Under the outer lid of a spice tin, one piece has to cover seven open cups and carry seven loose spoons. Heights are from the cups' rims, on which it lies.

- The cups are 63.5 mm across, six on a 64.5 mm radius round one. Little powder may pass over their rims.
- The tin's mouth has a 199 mm bore. Its rim is 2 mm wide, with its top at 10.7 mm. The gap at the bore must be covered, but the cups carry the weight.
- The outer lid leaves 201 mm across just above that rim.
- The spoons are 116 mm long, weigh 1 N together, and mustn't slide off when lifted.
- A central knob has a 13 mm shoulder above and a solid 10 mm tail, which is spread underneath to 12 mm across and 0.6 mm high. It may be pulled with 50 N.
- Set down on a table, the piece stands flat.
- It is washed often and meets salt. Yearly need: 60,000.

A shallow tray answers both jobs. Its floor covers the cups, and its wall, 11 mm above the floor, holds the spoons.

It is pressed from 0.5 mm 304 stainless, which stands washing and dry salt. Salt left damp on it can pit it, so it must be rinsed and dried. One stroke draws the wall and embosses the floor. Trimming and piercing follow. Trimming leaves the lip with a burr and a square edge, which can cut a hand that washes it. So an abrasive nylon brush takes off the burr and rounds both corners by about 0.1 mm before the knob goes on.

The wall is 197.6 mm across, so it has 1.4 mm of play in the mouth. The lip reaches 200.6 mm and bridges the gap. Its underside is at 11 mm, 0.3 mm above the rim, so the floor lands on the cups first.

Two ring ribs, 102 and 149 mm across, stiffen the floor. They are only 0.5 mm high to keep the passage over the cups' rims small.

A central boss lifts the sheet by 0.8 mm round a 10.2 mm hole. The knob's spread tail then ends 0.2 mm above the underside, and the tray stands flat. Whether the thin floor takes a set at 50 N is to be tested.

CAD program (CadQuery, mm):

```python
"""Inner lid."""

import cadquery as cq

BODY_T = 0.5
RIM_R = 101.5
RIM_W = 2
NECK_R = RIM_R - RIM_W + BODY_T
TRAY_T, TRAY_PLAY = 0.5, 0.7
TRAY_R = NECK_R - BODY_T - TRAY_PLAY
TRAY_DEPTH, TRAY_FILLET, LIP_R, LIP_FILLET = 11, 1.5, 100.3, 1
LIP_EDGE = 0.1  # brushed round after trimming, so that the lip doesn't cut a hand
RIB_RADII, RIB_W, RIB_H, RIB_FILLET = (51, 74.5), 5, 0.5, 2
BOSS_R, BOSS_H, BOSS_RAMP = 7, 0.8, 2  # under the knob: it sinks the rivet, so that the tray stands flat
TAIL_D = 10
TAIL_PLAY = 0.2


def corner_arcs(points, fillets, offset):
    """Start, middle and end of the arc at each corner of a filleted line, moved to its left by the offset."""
    arcs = []
    for before, corner, after, radius in zip(points, points[1:], points[2:], fillets):
        corner = cq.Vector(*corner)
        u = (corner - cq.Vector(*before)).normalized()
        v = (cq.Vector(*after) - corner).normalized()
        center = corner + (v - u).normalized() * (2 * radius / (u + v).Length)
        reach = (radius if u.cross(v).z > 0 else -radius) - offset
        normals = [cq.Vector(0, 0, 1).cross(d.normalized()) for d in (u, u + v, v)]
        arcs.append([(center - n * reach).toTuple()[:2] for n in normals])
    return arcs


def round_shell(points, fillets, thickness):
    """Sheet on top of a filleted line from the axis to the rim, level at both ends."""
    (x0, z0), (x1, z1) = points[0], points[-1]
    profile = cq.Workplane("XZ").moveTo(x0, z0)
    for start, middle, end in corner_arcs(points, fillets, 0):
        profile = profile.lineTo(*start).threePointArc(middle, end)
    profile = profile.lineTo(x1, z1).lineTo(x1, z1 + thickness)
    for start, middle, end in reversed(corner_arcs(points, fillets, thickness)):
        profile = profile.lineTo(*end).threePointArc(middle, start)
    return profile.lineTo(x0, z0 + thickness).close().revolve(360, (0, 0, 0), (0, 1, 0))


BOSS = [(BOSS_R, BOSS_H), (BOSS_R + BOSS_RAMP, 0)]
RIBS = [point for r in RIB_RADII for point in ((r - RIB_W / 2, 0), (r, RIB_H), (r + RIB_W / 2, 0))]
TRAY_LINE = [(0, BOSS_H), *BOSS, *RIBS, (TRAY_R, 0), (TRAY_R, TRAY_DEPTH)]
TRAY_FILLETS = [RIB_FILLET] * len(BOSS + RIBS) + [TRAY_FILLET + TRAY_T, LIP_FILLET]

tray = (
    round_shell(TRAY_LINE + [(LIP_R, TRAY_DEPTH)], TRAY_FILLETS, TRAY_T)
    .faces(">Z")
    .workplane(origin=(0, 0, 0))
    .hole(TAIL_D + TAIL_PLAY)
    .edges(cq.selectors.RadiusNthSelector(-1))  # the widest circles: both corners of the lip's edge
    .fillet(LIP_EDGE)
)

result = tray
```
